Inside a small rover the battery pack must stay put on rough ground and come out quickly for charging or replacement. Design its holder, two a year. The datum is the middle of the plane on which it rests.

1. Four standoffs with M3 threads, 4.5 mm deep, end in that plane at (±30, ±78) mm. The box's floor lies 6.5 mm below.
2. The pack is 76 × 140 × 22 mm with rounded long edges, weighs 430 g and lies flat. It has a soft sleeve and no holes.
3. Two hook-and-loop straps, 20 mm wide and 1.2 mm thick, are to hold it down.
4. Cable saddles begin 44 mm to each side. Lengthwise there are 100 mm each way.
5. Landings shake the pack at 15 g in any direction.
6. The box is closed, dry and may get hot.

The pack has no holes, so the tray guides its edges and the straps hold it down. I laser-cut 1.5 mm aluminium 5052-H32 and bend up four lips, 12 mm high. Two trays a year justify no tool.

The side lips are 130 mm long and stand 79 mm apart inside. Their bends begin where the pack's width ends, so it lies flat and does not ride on a bend. At each end a 30 mm stop stands 2 mm from the pack, between the screws. At 15 g the pack pushes with 63 N. On a stop, at a lever of about 7.5 mm, that gives 470 N mm / 11.3 mm³ = 42 MPa, far below yield.

The tray is 82 mm wide, and with the straps round it 84.4 mm, inside the 88 mm between the saddles. The straps pass beneath it, in the 6.5 mm above the floor. The corners run out past the stops to reach the standoffs.

The model, in FreeCAD:

```python
"""Battery tray."""

import math
import FreeCAD as App
import Part
from FreeCAD import Vector

CLEAR = {2: 2.2, 3: 3.4, 4: 4.5}
SHEET = 1.5
BEND_R = 1.5
RELIEF = 1
TAB_RELIEF = 3
BOARD_CORNER = 3
SHELVES = {
    "Power board": ((104, 140), (94, 128), [(-116, 85)]),
    "Driver board": ((96, 66), (86, 56), [(0, -150), (0, 150)]),
    "Controller board": ((76, 76), (66, 66), [(112, 10)]),
    "Computer": ((55, 86), (48, 78), [(120, -105)]),
    "Radio": ((60, 90), (52, 82), [(118, 125)]),
    "Battery tray": ((77, 166), (60, 156), [(0, 0)]),
    "Payload tray": ((102, 126), (86, 114), [(-115, -105)]),
}
BATTERY = (76, 140, 22)
TRAY_LIP = 12
BATTERY_LIP_L, STOP_TAB, STOP_GAP = 130, 30, 1


def corners(pitch_x, pitch_y):
    return [(s * pitch_x / 2, t * pitch_y / 2) for s in (-1, 1) for t in (-1, 1)]


def plate(width, length, y=0):
    """A piece of sheet lying on z = 0, centred on (0, y)."""
    return Part.makeBox(width, length, SHEET, Vector(-width / 2, y - length / 2, 0))


def lip_section(start, end, height):
    """A lip turned up from a sheet's edge; the sheet lies left of the way from start to end."""
    origin = Vector(start[0], start[1], 0)
    along = (Vector(end[0], end[1], 0) - origin).normalize()
    out = Vector(along.y, -along.x, 0)

    def point(x, z):
        return origin + out * x + Vector(0, 0, z)

    def bend(radius):
        z, d = SHEET + BEND_R, radius * math.sqrt(0.5)
        return Part.Arc(point(0, z - radius), point(d, z - d), point(radius, z)).toShape()

    outer, inner = BEND_R + SHEET, BEND_R
    edges = [
        bend(outer),
        Part.LineSegment(point(outer, SHEET + BEND_R), point(outer, height)).toShape(),
        Part.LineSegment(point(outer, height), point(inner, height)).toShape(),
        Part.LineSegment(point(inner, height), point(inner, SHEET + BEND_R)).toShape(),
        bend(inner),
        Part.LineSegment(point(0, SHEET), point(0, 0)).toShape(),
    ]
    return Part.Face(Part.Wire(edges))


def lipped(flat, lips, height):
    turned_up = []
    for start, end in lips:
        way = Vector(end[0] - start[0], end[1] - start[1], 0)
        turned_up.append(lip_section(start, end, height).extrude(way))
    return flat.multiFuse(turned_up).removeSplitter()


TRAY_X, TRAY_STOP = SHELVES["Battery tray"][0][0] / 2 - BEND_R + RELIEF, BATTERY[1] / 2 + STOP_GAP - BEND_R
BATTERY_LIPS = [((s * TRAY_X, -s * BATTERY_LIP_L / 2), (s * TRAY_X, s * BATTERY_LIP_L / 2)) for s in (-1, 1)]
BATTERY_LIPS += [((s * STOP_TAB / 2, s * (TRAY_STOP + RELIEF)), (-s * STOP_TAB / 2, s * (TRAY_STOP + RELIEF))) for s in (-1, 1)]


def tray_flat(name, half_width, lip_length):
    """A tray's floor: ears for its four screws, and a short neck out to the bend of each side lip."""
    (_, length), pitch, _ = SHELVES[name]
    flat = plate(2 * (half_width - RELIEF), length)
    upright = [e for e in flat.Edges if e.BoundBox.ZLength > SHEET / 2]
    flat = flat.makeFillet(BOARD_CORNER, upright)
    flat = flat.fuse(plate(2 * half_width, lip_length))
    for x, y in corners(*pitch):
        flat = flat.cut(Part.makeCylinder(CLEAR[3] / 2, SHEET + 2, Vector(x, y, -1)))
    return flat.removeSplitter()


def battery_tray_flat():
    flat = tray_flat("Battery tray", TRAY_X, BATTERY_LIP_L)
    for s in (-1, 1):
        flat = flat.cut(plate(STOP_TAB + 2 * TAB_RELIEF, 2 * TRAY_LIP, s * (TRAY_STOP + TRAY_LIP)))
    return flat.fuse(plate(STOP_TAB, 2 * (TRAY_STOP + RELIEF))).removeSplitter()


result = lipped(battery_tray_flat(), BATTERY_LIPS, TRAY_LIP)
Part.show(result)
```
